In the outer knee hinge of a powered leg brace, the thigh half must hold a tongue that swings back 98° from straight. From the pin's axis, with x up the thigh: the tongue is 6.9 mm thick with a 34 mm round head and runs between two 1 mm washers of the same diameter; the pin has a 10 mm shank, 13.6 mm long, and an 8 mm spigot on the leg side; a 6 x 18 mm stop dowel sits 12 mm out, 49° forward of x. A 20 x 8 mm side bar, centred on the hinge's thickness, starts at x 28 and takes M5 screws at x 35 and 48, and a 38 mm foam pad sticks to the leg side. The dowel sees up to 9.7 kN, and up to 45 N m pries the hinge sideways; five are needed a year, for dry indoor use.

Nearly 10 kN on a 6 mm dowel decides the material. Each 4.5 mm cheek takes half of it, about 180 MPa of bearing pressure, so I mill the fork from tempered 42CrMo4 and nickel it.

The slot is 9 mm wide, which leaves 0.1 mm beside tongue and washers, and so little tilt. Its floor lies 17.5 mm from the pin, 0.5 mm clear of the tongue's head. Both cheeks are reamed together, 10 mm outside and 8 mm inside, so that the pin's shoulder is drawn against the inner one. The dowel's seat is 5.99 mm, a press fit.

The bar lies in a channel 20.3 mm wide that opens toward the leg. Its 3.85 mm side walls take the moment, and the two countersunk screws pass through its 5 mm floor. The rear edge is waisted to 10 mm from the centre line, which keeps room behind the joint at full bend.

The part in build123d (millimetres):

```python
"""Knee fork."""

import collections
import math
from build123d import *

KNEE_RANGE = 98
LEAD_IN = 0.3
Hinge = collections.namedtuple("Hinge", "t r gap tongue_t shoulder seat bar_t")
OUTER = Hinge(18, 17, 9, 6.9, 17.5, 13, 8)
HINGE_W = 28
HINGE_L = 56
HEAD_PLAY = 0.5
CUTTER_R = 3.2
WAIST, WAIST_AT, WAIST_END = 10, 19, 30  # the back edges of both halves stay an open V at the end of bending
KNEE_STOP_SEAT = 5.99
KNEE_STOP_AT = 12
KNEE_STOP_TURN = -KNEE_RANGE / 2  # on the fork's front, so that the tongue's curved slot for the dowel lies opposite its neck
KNEE_PIN_D = 10
KNEE_SPIGOT_D = 8
BAR_W = 20
BAR_PLAY = 0.3
CHANNEL_FROM = 25
BAR_SCREWS = (35, 48)
SUNK_HOLE, SUNK_HEAD = 5.3, 11.2  # for M5 countersunk screws to ISO 10642


def polar(r, angle):
    return Vector(r * math.cos(math.radians(angle)), r * math.sin(math.radians(angle)))


FROM_FLOOR = (Align.CENTER, Align.CENTER, Align.MIN)
FROM_TOP = (Align.CENTER, Align.CENTER, Align.MAX)
FLIP = Rot(180, 0, 0)
KNEE_STOP = polar(KNEE_STOP_AT, KNEE_STOP_TURN)


def lead_in(d, top, bottom=None):
    """Chamfers the mouths of a bore on the Z axis."""
    with Locations(Pos(0, 0, top), *([Pos(0, 0, bottom) * FLIP] if bottom is not None else [])):
        Cone(d / 2 - 1, d / 2 + LEAD_IN, 1 + LEAD_IN, align=FROM_TOP, mode=Mode.SUBTRACT)


def bar_channel():
    with BuildSketch() as channel:
        with Locations((CHANNEL_FROM, 0)):
            RectangleRounded(HINGE_L - CHANNEL_FROM + 6, BAR_W + BAR_PLAY, CUTTER_R, align=(Align.MIN, Align.CENTER))
    return channel.sketch


def sink_screws(*places):
    with Locations(*places):
        CounterSinkHole(SUNK_HOLE / 2, SUNK_HEAD / 2, counter_sink_angle=90)


def bar_socket(hinge):
    """The channel of a hinge half that takes the side bar, with two screws through its floor."""
    extrude(Pos(0, 0, hinge.bar_t / 2) * bar_channel(), amount=hinge.t, dir=(0, 0, -1), mode=Mode.SUBTRACT)
    sink_screws(*[(x, 0, hinge.t / 2) for x in BAR_SCREWS])


def hinge_outline(hinge, back, nose=False):
    """A hinge half: full at the front and waisted at the back, which lies toward +Y or -Y."""
    edge, floor = HINGE_W / 2, hinge.r + HEAD_PLAY
    front = [(WAIST_END, -edge), (floor, -hinge.r)] if hinge.r > edge else []
    tip = [(-floor, -hinge.r), (-floor, 0), tuple(polar(hinge.r, math.degrees(math.acos(-hinge.r / floor))))[:2]] if nose else [(0, -hinge.r)]
    corners = [(0, WAIST), (WAIST_AT, WAIST), (WAIST_END, edge), (HINGE_L, edge), (HINGE_L, -edge), *front, *tip]
    with BuildSketch() as outline:
        Circle(hinge.r)
        Polygon(*[(x, back * y) for x, y in corners[::-back]], align=None)
        fillet([v for v in outline.vertices() if 1 < v.X < WAIST_END + 1], CUTTER_R + 1)
        fillet(outline.vertices().group_by(Axis.X)[-1], 2)
    return outline.sketch


hinge = OUTER

with BuildPart() as fork:
    extrude(hinge_outline(hinge, 1 if hinge is OUTER else -1), amount=hinge.t / 2, both=True)
    with Locations((hinge.r + HEAD_PLAY, 0)):
        Box(HINGE_L, 2 * HINGE_W, hinge.gap, align=(Align.MAX, Align.CENTER, Align.CENTER), mode=Mode.SUBTRACT)
    with Locations((CHANNEL_FROM, 0, -hinge.bar_t / 2)):  # beside the bar it is flush with it
        Box(HINGE_L, 2 * HINGE_W, hinge.t, align=(Align.MIN, Align.CENTER, Align.MAX), mode=Mode.SUBTRACT)
    Cylinder(KNEE_SPIGOT_D / 2, hinge.t, mode=Mode.SUBTRACT)
    Cylinder(KNEE_PIN_D / 2, hinge.t, align=FROM_FLOOR, mode=Mode.SUBTRACT)
    lead_in(KNEE_PIN_D, hinge.t / 2)
    if hinge is OUTER:
        with Locations(KNEE_STOP):
            Cylinder(KNEE_STOP_SEAT / 2, hinge.t, mode=Mode.SUBTRACT)
            lead_in(KNEE_STOP_SEAT, hinge.t / 2)
    bar_socket(hinge)

result = fork.part
```
